Two folding blades hang under a drone's motor. This part ties them to the motor's bell, and the propeller must come off as one unit.

Datum: motor axis at the bell's underside; depths run down.

- The bell has a 10.94 mm pilot, 4.5 mm long; below it a screw head reaches 7.5 mm. Four M3 threads, 3.5 mm deep, lie on a 20 mm circle. Their M3 × 8 screws enter from below.
- The blades pivot 22 mm either side of the axis. Each turns on a 6.96 mm steel sleeve, chamfered 0.3 mm at its upper end and bored for an M4 bolt whose head, 2.2 mm high, is on top. The blade washers begin 10 mm deep.
- A strap below joins the two bolts and shares the load.
- A 24 g blade at 5,000 rpm pulls outward with about 860 N. Thrust is 45 N, torque 1.3 N m.
- Outdoors, 600 a year.

The blades sit 10 mm below the bell and the bolt heads need room above them. So I mill a 27.4 mm boss, 10 mm high, with two arms only 4 mm thick at its lower end. That leaves 6 mm under the bell, ample for the 2.2 mm heads.

An 11 mm bore runs right through: it centres on the pilot and clears the screw head below it. The M3 screws sit in counterbores 5.5 mm deep, which leave 4.5 mm to clamp and exactly 3.5 mm of thread in the bell.

Each pivot has a seat 7 mm wide and 1.2 mm deep. The sleeve stands in it, so the blade's pull goes into the hub through the sleeve and not by bending the bolt. The sleeve's chamfer leaves 0.9 mm of that depth to bear. With the strap taking half, 430 N presses on 7 × 0.9 mm of the seat's wall: 68 MPa.

7075-T6 suits the thin arms and the 0.5 mm wall left outside the counterbores.

CAD program (FreeCAD, mm):

```python
"""Propeller hub. z points up along the motor's axis; the bell's underside is at z = -24."""

from math import hypot, sqrt
import FreeCAD as App
import Part
from FreeCAD import Vector

SIDES = (1, -1)  # left, right
BELL_Z = -24
PILOT_D = 11
HUB_PCD, HUB_Z, HUB_T, PIVOT = 20, -34, 4, 22
PIVOT_D = 7
PIVOT_SEAT = 1.2
PIVOT_BOLT_HOLE = 4.1
BELL_BOSS_D = 28
HUB_SCREWS = [(s * HUB_PCD / sqrt(8), e * HUB_PCD / sqrt(8)) for s in SIDES for e in (-1, 1)]


def hub_outline():
    r, w, f = BELL_BOSS_D / 2, 14 / 2, 6.5
    # centre of the fillet between the round boss and the arm's straight side
    cx = w + f
    cy = sqrt((r + f) ** 2 - cx ** 2)
    bx, by = cx * r / (r + f), cy * r / (r + f)
    # middle of the fillet's arc
    dx, dy = -1 - cx / (r + f), -cy / (r + f)
    mx, my = cx + f * dx / hypot(dx, dy), cy + f * dy / hypot(dx, dy)

    edges = []
    for s in SIDES:
        def p(x, y):
            return Vector(s * x, s * y, HUB_Z)

        edges += [
            Part.Arc(p(bx, -by), p(r, 0), p(bx, by)).toShape(),
            Part.Arc(p(bx, by), p(mx, my), p(w, cy)).toShape(),
            Part.LineSegment(p(w, cy), p(w, PIVOT)).toShape(),
            Part.Arc(p(w, PIVOT), p(0, PIVOT + w), p(-w, PIVOT)).toShape(),
            Part.LineSegment(p(-w, PIVOT), p(-w, cy)).toShape(),
            Part.Arc(p(-w, cy), p(-mx, my), p(-bx, by)).toShape(),
        ]
    return Part.Face(Part.Wire(edges))


HUB_COUNTERBORE = (6.35, 5.5)

hub = hub_outline().extrude(Vector(0, 0, HUB_T))
boss = Part.makeCylinder(BELL_BOSS_D / 2 - 0.3, BELL_Z - HUB_Z, Vector(0, 0, HUB_Z))
hub = hub.fuse(boss).removeSplitter()

hub = hub.cut(Part.makeCylinder(PILOT_D / 2, 20, Vector(0, 0, HUB_Z)))
for s in SIDES:
    pos = Vector(0, s * PIVOT, HUB_Z)
    hub = hub.cut(Part.makeCylinder(PIVOT_BOLT_HOLE / 2, 20, pos))
    hub = hub.cut(Part.makeCylinder(PIVOT_D / 2, PIVOT_SEAT, pos))
for x, y in HUB_SCREWS:
    pos = Vector(x, y, HUB_Z)
    hub = hub.cut(Part.makeCylinder(1.7, 20, pos))
    hub = hub.cut(Part.makeCylinder(HUB_COUNTERBORE[0] / 2, HUB_COUNTERBORE[1], pos))

result = hub.removeSplitter()
Part.show(result)
```
